- One of two folding blades on a drone's lifting propeller that turns clockwise, seen from above. 1,200 a year, in matched pairs.
- Pivot: parallel to the shaft and 42 mm from it. A brass eye, 14 mm outside, 8 mm bore and 6 mm high, stays in the blade for good.
- PTFE washers, 16 mm across, lie on both faces of the eye.
- The hub has an upstand 19.5 mm from the pivot towards the shaft, with corners 10 mm to either side. The blade must swing at least 90° each way before it stops there.
- The next propeller's shaft is 740 mm away and its blades are as long.
- A pair must lift 48 N at 2,800 rpm, and 108 N at 4,200 rpm for 3.5 N m.
- Spray, sun, 0 to 40 °C.

Lift asks for a long blade, and the next propeller limits it: the tip runs 355 mm from the shaft. Twist and camber would be slow to cut 1,200 times a year, so the blade is moulded in PA6-GF30 round its brass eye.

Spin pulls on it far harder than lift. An estimated 0.067 kg at 147 mm, at 440 rad/s, pulls 1.9 kN. The root is 36 mm wide and 6 mm thick; beside the eye that leaves (36 - 14) x 6 = 132 mm², or 14 MPa. Lift bends the same section: 54 N a blade, about 250 mm from the shaft and so 208 mm from the pivot, is 11 N m. On (36 - 14) x 6² / 6 = 132 mm³ that would be 85 MPa in a stiff blade. Spin pulls the blade flat again and relieves this, but what remains adds to the 14 MPa. The peak at the eye's flank is higher and must be tested, at 4,200 rpm under full lift.

The round root turns 1.5 mm clear of the hub's upstand, and the neck meets its corner at about 98°.

The chord is widest, 71 mm, about 130 mm from the shaft and narrows to 19 mm. Pitch falls from 19° to 6.5° at the tip, because the outer blade moves faster through the same inflow.

CAD program (CadQuery, mm):

```python
"""Blade CW. The origin is the middle of its eye, on the pivot: the shaft is at X = -42, the tip lies towards +X, and +Z is up."""

import math
import cadquery as cq

PROP_R, PIVOT_R, BLADE_ROOT_R, BLADE_T = 355, 42, 18, 6
EYE_D = 14
BLADE_ROWS = [(19, BLADE_ROOT_R, 0, 2 * BLADE_ROOT_R, 0, BLADE_T, 1), (32, 18, 1, 39, 8, 5.8, 0.55), (45, 18, 2.5, 49, 17, 5.2, 0.1), (60, 18.5, 3, 63, 19, 4.7, 0), (88, 20, 3, 71, 17, 4.4, 0),
              (125, 20, 2.7, 64, 14, 4, 0), (180, 18, 1.6, 52, 10.5, 3.4, 0), (240, 15, 0, 41, 8, 2.8, 0), (298, 11, -2, 30, 7, 2.2, 0), (PROP_R - PIVOT_R, 2, -3.5, 19, 6.5, 1.8, 0)]
BLADE_EDGE, BLADE_CAMBER = 0.9, 0.04
SIDES = (1, -1)


def polar(r, degrees):
    return r * math.cos(math.radians(degrees)), r * math.sin(math.radians(degrees))


def blade_stations(count=40):
    """BLADE_ROWS at even steps, on curves that never overshoot them."""
    steps = [b[0] - a[0] for a, b in zip(BLADE_ROWS, BLADE_ROWS[1:])]
    rates = [[(v - u) / h for u, v in zip(a, b)] for a, b, h in zip(BLADE_ROWS, BLADE_ROWS[1:], steps)]
    slopes = [rates[0], *([2 * p * q / (p + q) if p * q > 0 else 0 for p, q in zip(a, b)] for a, b in zip(rates, rates[1:])), rates[-1]]
    for i in range(count):
        x = BLADE_ROWS[0][0] + i * sum(steps) / (count - 1)
        k = max(n for n in range(len(steps)) if BLADE_ROWS[n][0] <= x)
        t, h = (x - BLADE_ROWS[k][0]) / steps[k], steps[k]
        yield [(1 + 2 * t) * (1 - t) ** 2 * a + t * (1 - t) ** 2 * h * p + t * t * (3 - 2 * t) * b + t * t * (t - 1) * h * q for a, b, p, q in zip(BLADE_ROWS[k], BLADE_ROWS[k + 1], slopes[k], slopes[k + 1])]


def aerofoil(row, hand, side, s):
    """The point at fraction s of the chord: side 1 on the upper face, -1 on the lower, 0 on the camber line."""
    x, ahead, above, chord, pitch, thick, square = row
    swell = math.sin(math.pi * math.log1p(5 * s) / math.log(6)) if side else 0
    half = square * thick / 2 + (1 - square) * (BLADE_EDGE + (thick - BLADE_EDGE) * swell) / 2
    camber = (1 - square) * BLADE_CAMBER * chord * 4 * s * (1 - s)
    run, drop = polar(s * chord, pitch)
    return cq.Vector(x, hand * (ahead - run), above - drop + camber + side * half)


CHORD_POINTS = [0, 0.05, 0.12, 0.22, 0.35, 0.5, 0.66, 0.83, 1]
hand = -1

sections = []
for row in blade_stations():
    upper, lower = ([aerofoil(row, hand, side, s) for s in CHORD_POINTS] for side in SIDES)
    sections.append(cq.Wire.assembleEdges([
        cq.Edge.makeSpline(upper, parameters=CHORD_POINTS),
        cq.Edge.makeLine(upper[-1], lower[-1]),
        cq.Edge.makeSpline(lower[::-1], parameters=[1 - s for s in CHORD_POINTS[::-1]]),
        cq.Edge.makeLine(lower[0], upper[0]),
    ]))

root = (
    cq.Workplane("XY")
    .circle(EYE_D / 2)
    .moveTo(0, -BLADE_ROOT_R)
    .lineTo(BLADE_ROWS[0][0], -BLADE_ROOT_R)
    .lineTo(BLADE_ROWS[0][0], BLADE_ROOT_R)
    .lineTo(0, BLADE_ROOT_R)
    .threePointArc((-BLADE_ROOT_R, 0), (0, -BLADE_ROOT_R))
    .close()
    .extrude(BLADE_T / 2, both=True)
)

result = root.union(cq.Workplane(obj=cq.Solid.makeLoft(sections)))
```
